This axle carries one free-running wheel of an underwater robot between the two arms of a fork. From the fork's middle, each arm runs from 7.7 to 10.7 mm. One arm has a hole of 9.4 mm, the other of 8.2 mm, on one line. The wheel is 14 mm wide with a bore of 9.5 mm.

Nothing may reach more than 18 mm from the middle. The wheel turns at up to 120 rpm in chlorinated water, without grease, and takes 50 N when the robot is set down full of water. The axle goes in from one side by hand on the line and must come out again for service. The yearly need is 100,000.

Acetal slides well when wet and is springy enough for a snap, so one injection-moulded piece does the work of pin and clip. The shank is 9.2 mm, which leaves 0.3 mm in the wheel; 50 N over 9.2 x 14 mm is only 0.4 MPa. A 14 mm head stops at the arm with the larger hole.

At the far arm the shank steps down to 8 mm. Its tip is split by a slit 1.8 mm wide and 14 mm long and carries two barbs, 9 mm across. To pass the 8.2 mm hole each half moves in by 0.4 mm, well within the slit. The barbs fade out toward the slit; a full ring would still jam at its sides when the halves close. Pinching the tip releases it.

A blind core of 4.5 mm from the tip keeps the walls even and makes the two halves flexible.

CAD program (build123d, mm):

```python
"""Side axle."""

import math
from build123d import *

DRAFT = 1.0
RIB_DRAFT = 0.6
AXLE_D, AXLE_HEAD = 9.2, 14
AXLE_TIP, AXLE_BORE, AXLE_SLIT, AXLE_BARB = 8, 4.5, 14, 0.5
FORK_GAP = 15.4
FORK_T = 3


def lean(height, angle=DRAFT):
    """How far a drafted face moves sideways over that height."""
    return height * math.tan(math.radians(angle))


def post(d, root, tip, angle=RIB_DRAFT):
    """A round boss or core pin from z = root to z = tip, where it is d across."""
    return Solid.make_cone(d / 2 + lean(abs(tip - root), angle), d / 2, abs(tip - root), Plane((0, 0, root), x_dir=(1, 0, 0), z_dir=(0, 0, tip - root)))


def block(x0, x1, y0, y1, root, tip, angle=RIB_DRAFT):
    """A rib or pad from z = root to z = tip, where it has the sizes given."""
    ends = ((root, lean(abs(tip - root), angle)), (tip, 0))
    return Solid.make_loft([Wire.make_polygon([(x0 - g, y0 - g, z), (x1 + g, y0 - g, z), (x1 + g, y1 + g, z), (x0 - g, y1 + g, z)]) for z, g in ends], ruled=True)


def turned(*runs, x=0.0):
    """A solid of revolution about the upright at x. A run is a point (r, z), or the three points of an arc."""
    points, edges = [[Vector(x - r, 0, z) for r, z in (run if isinstance(run[0], tuple) else [run])] for run in runs], []
    for run, following in zip(points, points[1:] + points[:1]):
        if len(run) == 3:
            edges.append(Edge.make_three_point_arc(*run))
        if (run[-1] - following[0]).length > 1e-6:
            edges.append(Edge.make_line(run[-1], following[0]))
    return Solid.revolve(Face(Wire(edges)), 360, Axis((x, 0, 0), (0, 0, 1)))


gap = FORK_GAP

out = gap / 2 + FORK_T
step, barb, tip = -gap / 2 + 0.3, -out - 0.15, -out - 2.8
with BuildPart() as axle:
    add(turned((0, out + 2.2), (AXLE_HEAD / 2 - 0.6, out + 2), (AXLE_HEAD / 2, out + 1.4), (AXLE_HEAD / 2, out + 0.25), (AXLE_D / 2, out + 0.1), (AXLE_D / 2, step + 0.5), (AXLE_TIP / 2, step),
               (AXLE_TIP / 2, barb), (AXLE_TIP / 2 + AXLE_BARB, barb - 0.05), (AXLE_TIP / 2 + AXLE_BARB, barb - 0.5), (AXLE_TIP / 2 - 0.3, tip), (0, tip)))
    add(post(AXLE_BORE, tip, out, 0.5), mode=Mode.SUBTRACT)
    add(Pos(0, 0, tip + AXLE_SLIT) * Rot(0, 90, 0) * (block(0, 20, -0.9, 0.9, 6, 0, 1) + block(0, 20, -0.9, 0.9, -6, 0, 1)), mode=Mode.SUBTRACT)
    # the barbs run out toward the slit, so that they pass the hole as the two halves close
    with BuildSketch(Plane.XY.offset(barb)):
        Circle(AXLE_HEAD / 2)
        SlotOverall(AXLE_TIP + 2 * AXLE_BARB + 0.1, AXLE_TIP, rotation=90, mode=Mode.SUBTRACT)
    extrude(amount=tip - barb, mode=Mode.SUBTRACT)

result = axle.part
```
